- Locks a blind drive to its wall bracket against the upward pull of chain or cord, 214 N at worst; a button withdraws it.
- Datum: inner face of the case's back wall (1.8 thick) and the centre of the window in it, 9.2 wide x 8.2 high.
- Rack: face 2.1 behind the datum, grooves 1.2 deep at 2.5 pitch, upper flanks 8° off square. The unit must click downward past it.
- Guides above and below, 8.2 apart, reach forward to a cover 8.95 in front of the datum.
- Spring: 4.5 outside, 12.5 free, 1.4 N/mm, seated on that cover; about 4 N wanted at rest.
- Button: a fork rising 7 on both sides, between 4.8 and 7.5 from the centre, with a 1 in 4 wedge. At rest the wedge's face, which rises to the back, is 1.7 in front of the datum at 4.1 below the window's centre.
- 50,000 a year.

A sliding bolt suits the rectangular window: the wall takes the chain's pull directly and the spring only has to seat the teeth. I mould it in PA6-GF30. Three teeth, 8.6 mm wide and 2.05 mm high at the root, shear at 214 / (3 × 8.6 × 2.05) = 4 MPa. Their lower faces are ramps, so the unit ratchets down; the upper ones lean 8° to match the rack. The pull tries to push the pawl out by tan 8° = 0.14 of itself, which friction of 0.07 on both teeth and window already holds.

Wings out to 7.5 mm carry 1 in 4 ramps, so the fork's 7 mm lift draws the teeth back 1.75 mm, clear of the rack. The spring sits in a pocket 7.5 mm deep. That leaves it 9.55 mm long and pushing with 4.1 N. Cores in the wings keep the sections even.

CAD program (CadQuery, mm):

```python
"""Pawl. A sprung bolt whose teeth stand in the bracket's rack; the button's fork lifts it by its two wings.

x is across from the case's centre line, y back from its front face, z up from its underside; the brief's datum is at (0, 45.2, 56).
"""

import math
import cadquery as cq

DEPTH = 47
THIN_WALL = 1.8
RIB_DRAFT = 0.6
BACK_INNER = DEPTH - THIN_WALL
BUTTON_TRAVEL = 7
BRACKET_FACE = DEPTH + 0.3
PAWL_Z = 56
PAWL_WIDTH = 9
PAWL_HEIGHT = 8
PAWL_FRONT = 38.3
PAWL_TRAVEL = 1.75
PAWL_BOTTOM, PAWL_TOP = PAWL_Z - PAWL_HEIGHT / 2, PAWL_Z + PAWL_HEIGHT / 2
PAWL_TEETH = 3
RACK_PITCH = 2.5
RACK_DEPTH = 1.2
RACK_FLANK = 8
FIRST_TOOTH = PAWL_Z - PAWL_TEETH * RACK_PITCH / 2
RAMP_START, RAMP_SLOPE = 43.5, PAWL_TRAVEL / BUTTON_TRAVEL
FORK_HALF = 7.5
SPRING_SEAT = 45.8
SPRING_OUTER = 4.5


def front(x=0):
    """The pawl's front plane, centred on its height: a sketch's x is z, its y is x, and it extrudes to the back."""
    return cq.Workplane("ZX", origin=(x, PAWL_FRONT, PAWL_Z))


def rounded(height, width, radius):
    """A rectangle with rounded corners."""
    return cq.Sketch().rect(height, width).vertices().fillet(radius)


def ratchet_teeth(first, count, face, half_width):
    """Saw teeth in the y-z plane: a ramp below and a steep flank above, which takes the chain's pull and leans back less than it grips."""
    crest = RACK_PITCH - RACK_DEPTH * math.tan(math.radians(RACK_FLANK))
    root = -0.5  # sunk into the body
    profile = [(root, 0.45), (0, 0.45), (RACK_DEPTH, crest - 0.4), (RACK_DEPTH, crest), (0, RACK_PITCH), (root, RACK_PITCH)]
    teeth = cq.Workplane("YZ")
    for k in range(count):
        teeth = teeth.polyline([(face + y, first + k * RACK_PITCH + z) for y, z in profile]).close()
    return teeth.extrude(half_width, both=True)


def ramp_z(y):
    """Where the wedge between release button and pawl lies at depth y."""
    return PAWL_BOTTOM + (y - RAMP_START) / RAMP_SLOPE


face = BRACKET_FACE - 0.1

# wings
pawl = (
    cq.Workplane("YZ")
    .polyline([(PAWL_FRONT, PAWL_BOTTOM), (RAMP_START, PAWL_BOTTOM), (BACK_INNER, ramp_z(BACK_INNER)), (BACK_INNER, PAWL_TOP), (PAWL_FRONT, PAWL_TOP)])
    .close()
    .extrude(FORK_HALF, both=True)
)

body = front().rect(PAWL_HEIGHT + 2, PAWL_WIDTH).extrude(face - PAWL_FRONT, taper=RIB_DRAFT)
envelope = (
    front()
    .placeSketch(rounded(PAWL_HEIGHT, 2 * FORK_HALF, 0.5))
    .extrude(face - PAWL_FRONT, taper=RIB_DRAFT)
)
pawl = pawl.union(body).intersect(envelope)
pawl = pawl.union(ratchet_teeth(FIRST_TOOTH, PAWL_TEETH, face, PAWL_WIDTH / 2 - 0.2))
pawl = pawl.cut(front().circle((SPRING_OUTER + 0.6) / 2).extrude(SPRING_SEAT - PAWL_FRONT, taper=1))

# cores in the wings
for side in (-1, 1):
    core = (
        front(side * (PAWL_WIDTH + 1) / 2)
        .placeSketch(rounded(PAWL_HEIGHT - 3, 2, 0.5))
        .extrude(RAMP_START - 1 - PAWL_FRONT, taper=1)
    )
    pawl = pawl.cut(core)

result = pawl
```
